- Softens the end of a piston's stroke in a 20 mm air cylinder, one at each end.
- Sits in a 16.8 mm round seat in the end cap. At the front the seat is 1.2 mm deep, and the piston should meet the cushion 0.3 mm before it meets metal.
- The piston lands with a flat face: 13.8 to 19.5 mm across at the front, a 16.2 mm disc at the rear.
- A 13.2 mm spring passes through the front one, and a nut and a 12 mm washer through the rear one.
- Air enters inside the rear cushion and has to start the piston from rest.
- A 1.5 mm vent hole opens in the floor of the front seat, 7.4 mm from the axis.
- Push at 6 bar: 161 N. Greased, dry air.
- 600 a year, one pattern for both ends.

A flat ring does this, so I cut it from hard nitrile sheet, which stands the grease and needs no mould. It is glued into its seat.

Thickness is 1.5 mm: the 1.2 mm seat plus the 0.3 mm that stands proud. The outside fills the 16.8 mm seat. The inside is 13.8 mm, which clears the spring by 0.3 mm all round and still leaves a landing 1.5 mm wide at the front and about 1 mm at the rear. At 161 N on about 69 mm² the rubber sees 2.3 MPa, hence a hard grade, 90 Shore A. At the front, anything that squeezes it by more than 0.3 mm lands on metal.

The ring is open, with a 2 mm gap. A closed ring would seal against the resting piston, and air would push only on the 13.8 mm circle inside it, 150 mm² of the bore's 314 mm². Through the gap it reaches the whole piston. At the front the ring is glued in with its gap over the vent hole, which leaves 0.25 mm on each side, so that neither rubber nor glue covers the hole.

CAD program (OpenSCAD, mm):

```openscad
// Cushion.

$fn = 96;

RECESS_D = 13.8;  // spring seat in cap and piston, and room for the nut at the rear
CUSHION_D = 16.8;
CUSHION_T = 1.5;
CUSHION_GAP = 2;
eps = 0.01;

module ring(outer, inner, length) {
    difference() {
        cylinder(d = outer, h = length);
        translate([0, 0, -eps])
            cylinder(d = inner, h = length + 2 * eps);
    }
}

module cushion() {
    difference() {
        ring(CUSHION_D, RECESS_D, CUSHION_T);
        translate([0, -CUSHION_D / 2, CUSHION_T / 2])
            cube([CUSHION_GAP, CUSHION_D / 2, CUSHION_T + 2 * eps], center = true);
    }
}

cushion();
```
